I need a folding propeller blade for a rotor that turns clockwise seen from above. 400 a year.

The origin is the blade's pivot, 36 mm from the rotor's axis, with X outward and Z up. Two blades make a rotor. Together they should lift about 60 N at 2,500 rpm and 150 N at 4,000 rpm, for no more than 5 N m. Keep within 400 mm of the pivot.

The root lies between two flat washers, 26 mm across, whose faces are 8 mm apart. It turns on a 6 mm screw through a bronze bush: 12 mm outside, 8 long, with a waist 10.5 mm across and 2 wide at mid-length. The hub has a 26 mm wide block whose face is 16.5 mm from the pivot, and the blade must fold back past 90° both ways. On the hub the pair flaps 7° each way about a pin across the rotor's axis. From about 340 mm off that axis the blade passes over an arm's brace, which it must clear; the brace's top is 42 mm below the middle of the root when the hub is level. Expect sun, rain and grit.

The blade has twist, camber and a changing chord, which a mould repeats cheaply at this number. Glass-filled nylon gives the stiffness and stands being knocked.

It reaches 384 mm from the pivot. The chord is widest, 71 mm (67 seen from above), at 90 mm out and narrows to 4 at the tip. Pitch falls from 19° to 6.5° between those points, because the tip moves faster. Thickness goes from 5 mm to 1.5, and the trailing edge is a rounded 0.9 mm so that it fills. Beyond the root the blade rises by 3°, near the line where lift and outward pull balance. Flapped 7° down, the tip sinks 51 mm, but the rise gives back 18; its underside, 1 mm lower, still passes about 8 mm above the brace. The thrust is an estimate to be tested.

The eye is 32 mm wide, so it clears the hub's block by 0.5 mm and folds about 92° each way. The bush is moulded in, and the plastic locks into its waist. Pockets leave a 4 mm web with ribs, to keep the section even. An estimated pull of 2.2 kN at 4,000 rpm gives 17 MPa across the eye.

The part in CadQuery (millimetres):

```python
"""Blade CW."""

import math
import cadquery as cq

PIVOT_D = 6
EYE_R, EYE_T, EYE_TONGUE, EYE_RIB, EYE_WEB, DRAFT = 16, 8, 24, 3, 4, 2
EYE_BUSH, EYE_BORE, EYE_GROOVE = 12, PIVOT_D + 0.05, (10.5, 2)  # moulded in; the plastic fills its groove
BLADE_ROWS = [  # from the pivot; leading and trailing edge; thickness; pitch angle; camber in % of the chord
    (10, 10, -10, 4.5, 0, 0), (22, 12, -12, 4.5, 0, 0), (38, 17, -21, 5, 5, 1), (58, 23, -33, 5, 15, 4.5), (90, 24, -43, 5, 19, 6), (130, 21, -39, 5, 15.5, 6),
    (200, 15, -28, 4.8, 11.5, 6), (280, 10, -18, 3.8, 9, 6), (345, 6, -11, 2.6, 7.5, 6), (372, 3, -7, 2, 7, 5), (384, 0, -4, 1.5, 6.5, 4)]
AEROFOIL = [(0.04, 0.53), (0.15, 0.93), (0.3, 1), (0.49, 0.96), (0.68, 0.67), (0.84, 0.32), (0.94, 0.1), (0.985, 0)]  # share of the chord, of the thickness above the trailing edge's
TRAILING_EDGE = 0.9  # rounded, and thick enough to fill
CONE = 3  # beyond the eye the blade rises as lift and pull would set it, and so clears the brace when it flaps
BLADE_SECTIONS = 35


def revolved(profile):
    """A turned piece from its (radius, z) outline."""
    return cq.Workplane("XZ").polyline(profile).close().revolve(360, (0, 0, 0), (0, 1, 0))


def make_blade_bush():
    """It takes the blade's pull on the bolt, and the bolt's squeeze."""
    half, (waist, wide) = EYE_T / 2, EYE_GROOVE
    return revolved([(EYE_BORE / 2, -half), (EYE_BUSH / 2, -half), (EYE_BUSH / 2, -wide / 2), (waist / 2, -wide / 2), (waist / 2, wide / 2), (EYE_BUSH / 2, wide / 2), (EYE_BUSH / 2, half),
                     (EYE_BORE / 2, half)])


def blade_rows():
    """BLADE_ROWS at even steps, on curves that pass through them and never overshoot."""
    rates = [[(v - u) / (b[0] - a[0]) for u, v in zip(a, b)] for a, b in zip(BLADE_ROWS, BLADE_ROWS[1:])]
    slopes = [rates[0], *([2 * p * q / (p + q) if p * q > 0 else 0 for p, q in zip(a, b)] for a, b in zip(rates, rates[1:])), rates[-1]]
    first, last, rows = BLADE_ROWS[0][0], BLADE_ROWS[-1][0], []
    for i in range(BLADE_SECTIONS):
        x = first + (last - first) * i / (BLADE_SECTIONS - 1)
        k = max(j for j, row in enumerate(BLADE_ROWS[:-1]) if row[0] <= x)
        h = BLADE_ROWS[k + 1][0] - BLADE_ROWS[k][0]
        t = (x - BLADE_ROWS[k][0]) / h
        rows.append([(1 + 2 * t) * (1 - t) ** 2 * a + t * (1 - t) ** 2 * h * p + t * t * (3 - 2 * t) * b + t * t * (t - 1) * h * q
                     for a, b, p, q in zip(BLADE_ROWS[k], BLADE_ROWS[k + 1], slopes[k], slopes[k + 1])])
    return rows


def blade_curve(row, face, spin):
    """The upper (1) or lower (-1) face of one section, from the leading to the trailing edge."""
    x, lead, trail, thick, pitch, camber = row
    chord, slope, rise = lead - trail, math.tan(math.radians(pitch)), max(0, x - EYE_TONGUE - EYE_R) * math.tan(math.radians(CONE))
    halves = [(0, 0), *((u, (TRAILING_EDGE + t * (thick - TRAILING_EDGE)) / 2) for u, t in AEROFOIL), (1, 0)]
    points = [cq.Vector(x, spin * (lead - u * chord), rise + (lead - u * chord) * slope + 0.04 * camber * chord * u * (1 - u) + face * half) for u, half in halves]
    ends = [cq.Vector(0, -spin * 0.015 * chord, face * 0.28 * thick), cq.Vector(0, -spin * 0.002 * chord, -face * 0.8 * TRAILING_EDGE)]
    return cq.Edge.makeSpline(points, tangents=ends, parameters=list(range(len(points))), scale=False)


def blade_eye():
    """The flat root, drafted both ways from the parting."""
    bore = cq.Workplane("XY").circle(EYE_BORE / 2).extrude(EYE_T, both=True)
    return (
        cq.Workplane("XY")
        .center(EYE_TONGUE / 2, 0)
        .slot2D(EYE_TONGUE + 2 * EYE_R, 2 * EYE_R)
        .extrude(EYE_T / 2, taper=DRAFT)
        .mirror("XY", union=True)
        .cut(bore)
    )


def eye_pockets():
    """What cores out both faces of the eye, leaving a rim, a ring round the bush and ribs."""
    outline = (
        cq.Sketch()
        .push([(EYE_TONGUE / 2, 0)])
        .slot(EYE_TONGUE, 2 * (EYE_R - EYE_RIB))
        .reset()
        .circle(EYE_BUSH / 2 + EYE_RIB, mode="s")
        .rect(4 * EYE_TONGUE, EYE_RIB - 0.6, mode="s")
    )
    return (
        cq.Workplane("XY")
        .workplane(offset=EYE_WEB / 2)
        .placeSketch(outline)
        .extrude(EYE_T / 2, taper=-DRAFT / 2)
        .mirror("XY", union=True)
    )


def blade(spin):
    sections = [cq.Wire.assembleEdges([blade_curve(row, 1, spin), blade_curve(row, -1, spin)]) for row in blade_rows()]
    return (
        cq.Workplane(obj=cq.Solid.makeLoft(sections))
        .union(blade_eye())
        .cut(eye_pockets())
        .cut(make_blade_bush())
    )


result = blade(-1)
```
